- Upper bearing of the rolling ball that carries the tail of a small toy robot.
- Datum: the paper, under the ball's centre.
- Steel ball, 10 mm across, resting on the paper. It must roll freely any way.
- A ring on the robot's floor surrounds the ball up to height 7, with a 10.5 mm bore. It guides the ball sideways.
- Two bosses with holes for 2.6 mm screws stand 10.5 mm to the left and right. Their tops are at height 10.6.
- A flat cable hangs over the middle at height 16.
- Load: 25 N upward from the ball when a child presses a rear key, about 1 N otherwise.
- Paper dust, no upkeep.
- 40,000 a year.

Steel on acetal rolls and slides dry, which suits a ball that nobody will oil. The cup is a single injection moulding.

Its hollow has a radius of 5.5 mm against the ball's 5 mm, with its centre at height 4.5, so the two meet at the top of the ball. At the skirt's edge the gap is 0.18 mm, which lets dust fall away. A hollow of 5.15 mm leaves only 0.05 mm there, about the width of a paper fibre, so dust stays in and may jam the ball. A short skirt, 9.4 mm across and 0.6 mm thick at its edge, carries the hollow down to height 8.2, clear of the floor's ring.

The plate is 2.6 mm thick and 8 mm wide, with an 11 mm round in the middle, and lies across the two bosses. At 25 N each screw holds 12.5 N, 5.8 mm from the skirt's edge: 12.5 × 5.8 / 9 = 8 MPa, which is light for acetal. Its top is at height 13.2, under the cable.

The part in FreeCAD (millimetres):

```python
"""Ball cup. z = 0 is the paper; the ball's centre stands over y = 55, not over the origin."""

import FreeCAD as App
import Part
from FreeCAD import Vector

UP = Vector(0, 0, 1)
DOWN = Vector(0, 0, -1)
BALL_D, BALL_Y, CUP_SCREW_X, CUP_Z, CUP_T = 10, 55, 10.5, 10.6, 2.6
CLEAR_D = 2.9


def rod(d, at, way, length):
    return Part.makeCylinder(d / 2, length, at, way)


def both(*shapes):
    return [s for shape in shapes for s in (shape, shape.mirror(Vector(0, 0, 0), Vector(1, 0, 0)))]


def slot(length, width, at, height):
    x, r = length / 2, width / 2
    a, b = at + Vector(-x, -r, 0), at + Vector(x, -r, 0)
    c, d = at + Vector(x, r, 0), at + Vector(-x, r, 0)
    outline = Part.Wire([
        Part.LineSegment(a, b).toShape(),
        Part.Arc(b, at + Vector(x + r, 0, 0), c).toShape(),
        Part.LineSegment(c, d).toShape(),
        Part.Arc(d, at + Vector(-x - r, 0, 0), a).toShape(),
    ])
    return Part.Face(outline).extrude(UP * height)


base = Vector(0, BALL_Y, CUP_Z)
cup = slot(2 * CUP_SCREW_X, 8, base, CUP_T)
cup = cup.fuse(rod(BALL_D + 1, base, UP, CUP_T)).removeSplitter()
cup = cup.fuse(rod(BALL_D - 0.6, base, DOWN, 2.4)).removeSplitter()
# meets the ball at its top and opens toward the skirt's edge, where dust falls out
cup = cup.cut(Part.makeSphere(BALL_D / 2 + 0.5, Vector(0, BALL_Y, BALL_D / 2 - 0.5)))
cup = cup.cut(both(rod(CLEAR_D, Vector(CUP_SCREW_X, BALL_Y, CUP_Z), UP, 3)))

result = cup.removeSplitter()
Part.show(result)
```
